Design the insulating body of a seven-pin signal socket on top of a servo motor's rear cover. Datum: cover seat z = 0, z outward, origin in the middle of the cover's hole.

- Cover hole: 11.2 mm, with an O-ring recess 13.3 mm across and 2 deep for a ring 11 x 1.5. Pad about 19 x 20 mm.
- The cover takes two 2 x 6 mm thread-forming screws, heads 3.8 mm across, 4.5 mm deep at (-6, 6.5) and (6, -6.5).
- Pins: 1.1 mm, at x -1 with y ±1.1 and ±3.3, and at x 1 with y 0 and ±2.2. Their 1.6 mm collars rest at z 1.5; they span z -6.5 to 6.5 and are potted from below, with 1.5 mm of tail left free.
- Plug: enters a 14.1 x 14.6 mm space, must fit one way only, and is held by two M2 thread-forming screws at (5.5, 5.75) and (-5.5, -5.75).
- IP65, 5 V; 30,000 a year.

Insulation, a keyed cavity and fine holes in one piece call for moulding, here in glass-filled PBT parted under the flange.

The flange is 18 x 19.5 x 1.5 mm, and its floor carries the pin collars. Below it a hollow neck, 11 mm across and 5 long, does two jobs: it centres the O-ring, and it is the cup for the potting. It ends at z -5, so the tails stand 1.5 mm clear for soldering.

Above, a shroud with 1.2 mm walls rises to z 8.5, 2 mm beyond the pin tips, and guards them. Two opposite corners are notched, so the fixing screws sit outside the shroud with 0.2 mm round their heads. The other two corners hold bosses with 1.7 mm holes for the plug's screws. A rib on one inside wall stops the plug from going in turned round.

The part in CadQuery (millimetres):

```python
"""Encoder socket."""

import math
import cadquery as cq

LEAD_IN, PIN_DRAFT = 0.3, 0.6  # chamfer at each fit; least draft on mouldings
PIN_PLAY = 0.1
JACK_FLANGE, JACK_FLANGE_T, JACK_SHROUD, JACK_H = (18, 19.5), 1.5, (16.5, 17), 8.5
JACK_NECK_D, JACK_NECK_L, JACK_WALL = 11, 5, 1.2
JACK_FIX_SPOTS, JACK_NOTCH_R = [(-6, 6.5), (6, -6.5)], 2.1  # the socket is screwed to the cover in two notched corners
JACK_FIX_HOLE = 2.2
JACK_SCREW_SPOTS = [(5.5, 5.75), (-5.5, -5.75)]
JACK_SCREW_HOLE = 1.7
PIN_D = 1.1
PIN_PITCH = 2.2
PIN_SPOTS = [(-1, PIN_PITCH * (k - 1.5)) for k in range(4)] + [(1, PIN_PITCH * (k - 1)) for k in range(3)]


def rounded_rect(width, height, radius):
    """A rectangle with rounded corners."""
    return cq.Sketch().rect(width, height).vertices().fillet(radius).reset()


def shroud_outline(inset):
    """The encoder socket's shroud, notched round its two screws, smaller by inset all round."""
    reach, radius = 4, JACK_NOTCH_R + inset
    notch = rounded_rect(2 * (reach + radius), 2 * (reach + radius), radius)
    return (
        rounded_rect(JACK_SHROUD[0] - 2 * inset, JACK_SHROUD[1] - 2 * inset, 2.2 - inset)
        .push([(x + math.copysign(reach, x), y + math.copysign(reach, y)) for x, y in JACK_FIX_SPOTS])
        .face(notch, mode="s")
        .reset()
    )


def pocket_outline(inset):
    """The space inside the shroud, smaller by inset all round."""
    boss = rounded_rect(4.4 + 2 * inset, 4.4 + 2 * inset, 0.6 + inset)
    return (
        shroud_outline(JACK_WALL + inset)
        .push([(JACK_SHROUD[0] / 2 - JACK_WALL, 0)])  # key for the plug
        .rect(2 + 2 * inset, JACK_WALL + 2 * inset, mode="s")
        .reset()
        .push(JACK_SCREW_SPOTS)  # bosses for the plug's two M2 thread-forming screws
        .face(boss, mode="s")
        .reset()
    )


neck = JACK_NECK_D / 2
depth = JACK_H - JACK_FLANGE_T
lean = depth * math.tan(math.radians(PIN_DRAFT))

flange = cq.Workplane("XY").placeSketch(rounded_rect(*JACK_FLANGE, 2)).extrude(JACK_FLANGE_T, taper=1)
shroud = (
    cq.Workplane("XY", origin=(0, 0, JACK_FLANGE_T))
    .placeSketch(shroud_outline(0))
    .extrude(depth, taper=PIN_DRAFT)
)
pocket = (
    cq.Workplane("XY", origin=(0, 0, JACK_FLANGE_T))
    .placeSketch(pocket_outline(lean), pocket_outline(0).moved(cq.Location(cq.Vector(0, 0, depth))))
    .loft()
)
screw_hole = cq.Solid.makeCone(JACK_SCREW_HOLE / 2 - lean, JACK_SCREW_HOLE / 2, depth)
screw_holes = (
    cq.Workplane("XY", origin=(0, 0, JACK_FLANGE_T))
    .pushPoints(JACK_SCREW_SPOTS)
    .eachpoint(lambda loc: screw_hole.moved(loc))
)
spigot = (
    cq.Workplane("XZ")
    .polyline([(neck, 0), (neck - 0.05, LEAD_IN - JACK_NECK_L), (neck - LEAD_IN, -JACK_NECK_L),
               (neck - 0.95, -JACK_NECK_L), (neck - 1, 0)])
    .close()
    .revolve(360, (0, 0, 0), (0, 1, 0))
)

result = (
    flange.union(shroud)
    .cut(pocket)
    .cut(screw_holes)
    .union(spigot)
    .copyWorkplane(cq.Workplane("XY", origin=(0, 0, JACK_H)))
    .pushPoints(PIN_SPOTS)
    .hole(PIN_D + PIN_PLAY)
    .copyWorkplane(cq.Workplane("XY", origin=(0, 0, JACK_H)))
    .pushPoints(JACK_FIX_SPOTS)
    .hole(JACK_FIX_HOLE)
)
```
